We need a cover for the three-cell battery bay in the back of a toy for small children, 100,000 a year. It lies on a flat seat in a recess of 63.5 × 65.5 mm with 3.25 mm corners, about 2.5 mm below the surrounding skin. Take the recess's centre as datum.

Under the lower edge, at x = ±15, two windows 8.6 mm wide run 3.3 mm beneath the shell and are 3 mm deep. At x = 0, 26.5 mm above centre, is a round pocket of 9.8 mm, 2.2 mm deep, with an M3 threaded insert whose top lies 2.7 mm below the seat. The M3 × 6 screw has a head 5.6 mm across and 2.4 mm high, and a 0.5 mm washer behind the door keeps it captive.

The cells are up to 14.5 mm across, at 15.8 mm pitch, with the middle one 4 mm below centre. They rest on a floor 19.3 mm under the seat. They must stay in through drops of 850 mm, and only a tool may open the bay.

Two tabs and one screw are enough: the tabs hook in first, and the screw is the tool-only lock. The door is white ABS, injection moulded, 63 × 65 mm and 1.9 mm thick, with 0.25 mm of gap all round at the seat.

The tabs are 8 mm wide and 1.6 mm thick. They reach 2.6 mm past the edge, so about 2.3 mm lies under the shell.

The screw needs more depth than the plate has. A cup therefore sinks 2.2 mm into the pocket and leaves a 1.6 mm floor under the head. The recess is 2.5 mm deep, so the 2.4 mm head ends just below the surface. Between cup and insert 0.5 mm remains, which is the washer's room.

Two ribs, 4.55 mm high and 37.6 mm long, cross all three cells. The largest cell's back is 4.8 mm under the seat, so it can lift by only 0.25 mm in a drop.

CAD program (CadQuery, mm):

```python
"""Battery door."""

import cadquery as cq

RIB = 1.2
CELL_D = 14.3
CELL_PITCH = 15.8
CELL_Y = 21
BAY_Z = 76
DOOR_SIZE = (63, 65)
DOOR_Z = 80
DOOR_Y = 33
DOOR_T = 1.9
DOOR_TAB_X, DOOR_TAB, DOOR_SCREW_Z, DOOR_CUP_D, DOOR_CUP_DEPTH, DOOR_CUP_FLOOR = 15, (8, 2.6, 1.6), 106.5, 9.4, 2.2, 1.6


def rounded(size, corner):
    """A rectangle with round corners."""
    return cq.Sketch().rect(*size).vertices().fillet(corner).reset()


def make_battery_door():
    """z points out of the back; the inner face lies at z = 0."""
    bottom, screw = -DOOR_SIZE[1] / 2, (0, DOOR_SCREW_Z - DOOR_Z)
    door = cq.Workplane("XY").placeSketch(rounded(DOOR_SIZE, 3)).extrude(DOOR_T, taper=3)

    # two ribs hold the cells down
    ribs = (
        cq.Workplane("XY")
        .pushPoints([(-DOOR_TAB_X, BAY_Z - DOOR_Z), (DOOR_TAB_X, BAY_Z - DOOR_Z)])
        .rect(RIB + 0.1, 2 * CELL_PITCH + 6)
        .extrude(CELL_Y + CELL_D / 2 + 0.3 - DOOR_Y, taper=1)
    )

    tab = rounded((DOOR_TAB[0], DOOR_TAB[1] + 2), 1)
    tab_y = bottom - DOOR_TAB[1] + (DOOR_TAB[1] + 2) / 2
    tabs = (
        cq.Workplane("XY")
        .placeSketch(
            tab.moved(cq.Location(cq.Vector(-DOOR_TAB_X, tab_y, 0))),
            tab.moved(cq.Location(cq.Vector(DOOR_TAB_X, tab_y, 0))),
        )
        .extrude(-DOOR_TAB[2], taper=3)
    )

    cup = cq.Workplane("XY").center(*screw).circle(DOOR_CUP_D / 2).extrude(-DOOR_TAB[2], taper=3)
    cup_end = cq.Solid.makeCone(
        DOOR_CUP_D / 2 - 0.4, DOOR_CUP_D / 2 - 0.3, 1, pnt=cq.Vector(*screw, -DOOR_CUP_DEPTH)
    )

    return (
        door.union(ribs)
        .union(tabs)
        .union(cup)
        .union(cq.Workplane(obj=cup_end))
        .copyWorkplane(cq.Workplane("XY", origin=(0, 0, DOOR_T)))
        .pushPoints([screw])
        .cboreHole(3.3, 6.3, DOOR_T + DOOR_CUP_DEPTH - DOOR_CUP_FLOOR)
    )


result = make_battery_door()
```
